In a drone's outer-rotor motor, this part joins the magnet ring, the shaft and the propeller hub. Heights are from the top of the upper bearing. The magnet ring, 71 mm outside and 67.5 mm inside, is bonded on with its upper edge at 1 mm; the magnets inside it end 3 mm below that edge. The shaft is 8.03 mm where it is pressed in, and its 11 mm head and the hub both bear on a face at 7 mm. Two M3 screws from the hub come down 9 mm from the axis. Only the bearing's inner ring, up to 11 mm across, may be touched; the fixed hub round it reaches height 0, and the windings reach 1 mm at up to 59 mm diameter. It turns at 6,000 rpm with up to 3.3 N m and 98 N of thrust, and the windings need air. 3,000 a year.

The magnets run close round the stator, so their seat must be true to the shaft's bore. That calls for a turned part, and aluminium 6061-T6 keeps the spinning mass low.

A spigot of 67.46 mm reaches 2.5 mm into the magnet ring and centres it, while a 73 mm rim sits on its edge. The disc between rim and middle is 3 mm thick, which leaves 3 mm above the windings.

In the middle a 25 mm boss, 6 mm thick, gives the two M3 screws enough thread. They pass on the torque at 3.3 / (2 x 0.009) = 183 N each. Within it an 11 mm ring reaches 1 mm lower and is all that touches the bearing. It also makes the bore 7 mm long for the press fit, an interference of 0.03 mm.

Eight 10 mm holes on a 24 mm radius let air through to the windings. They leave 71 mm of disc round that circle, ample for the torque.

CAD program (CadQuery, mm):

```python
"""Bell, upright on the shaft's axis; the top of the upper bearing is z = 36."""

import math
import cadquery as cq

BELL_D = 73
BELL_TOP = 43
BELL_RIM = 37
BELL_WEB = 3
BELL_BOSS = 25
BELL_EDGE = 2
RING_BORE = 67.5
BASE_TOP = 36
SHAFT_D = 8
SHAFT_HEAD = 11
VENTS = 8
VENT_D = 10
VENT_R = 24
HUB_POST_Y = 9


def sin(angle):
    return math.sin(math.radians(angle))


def cos(angle):
    return math.cos(math.radians(angle))


def polar(r, angle):
    return (r * cos(angle), r * sin(angle))


SPIGOT_R, BELL_FOOT, BELL_UNDER = RING_BORE / 2 - 0.02, BELL_RIM - 2.5, BELL_TOP - BELL_WEB
BELL_HOLLOW = SPIGOT_R - 2
BELL_OUTSIDE = [
    (SPIGOT_R - 0.4, BELL_FOOT),
    (SPIGOT_R, BELL_FOOT + 0.4),
    (SPIGOT_R, BELL_RIM),
    (BELL_D / 2, BELL_RIM),
    (BELL_D / 2, BELL_TOP - BELL_EDGE),
    (BELL_D / 2 - BELL_EDGE, BELL_TOP),
]
BELL_STEPS = [  # the underside, outward from the shaft
    (SHAFT_D / 2, BASE_TOP),
    (SHAFT_HEAD / 2, BASE_TOP),
    (SHAFT_HEAD / 2, BASE_TOP + 1),
    (BELL_BOSS / 2, BASE_TOP + 1),
    (BELL_BOSS / 2, BELL_UNDER),
    (BELL_HOLLOW, BELL_UNDER),
    (BELL_HOLLOW, BELL_FOOT),
]
VENT_HOLES = [polar(VENT_R, (k + 0.5) * 360 / VENTS) for k in range(VENTS)]
HUB_POSTS = [(0, -HUB_POST_Y), (0, HUB_POST_Y)]

bell = (
    cq.Workplane("XZ")
    .polyline([*BELL_OUTSIDE, (SHAFT_D / 2, BELL_TOP), *BELL_STEPS])
    .close()
    .revolve(360, (0, 0), (0, 1))
    .faces(">Z")
    .workplane(origin=(0, 0, 0))
    .pushPoints(VENT_HOLES)
    .hole(VENT_D)
    .faces(">Z")
    .workplane(origin=(0, 0, 0))
    .pushPoints(HUB_POSTS)
    .hole(3)
)

result = bell
```
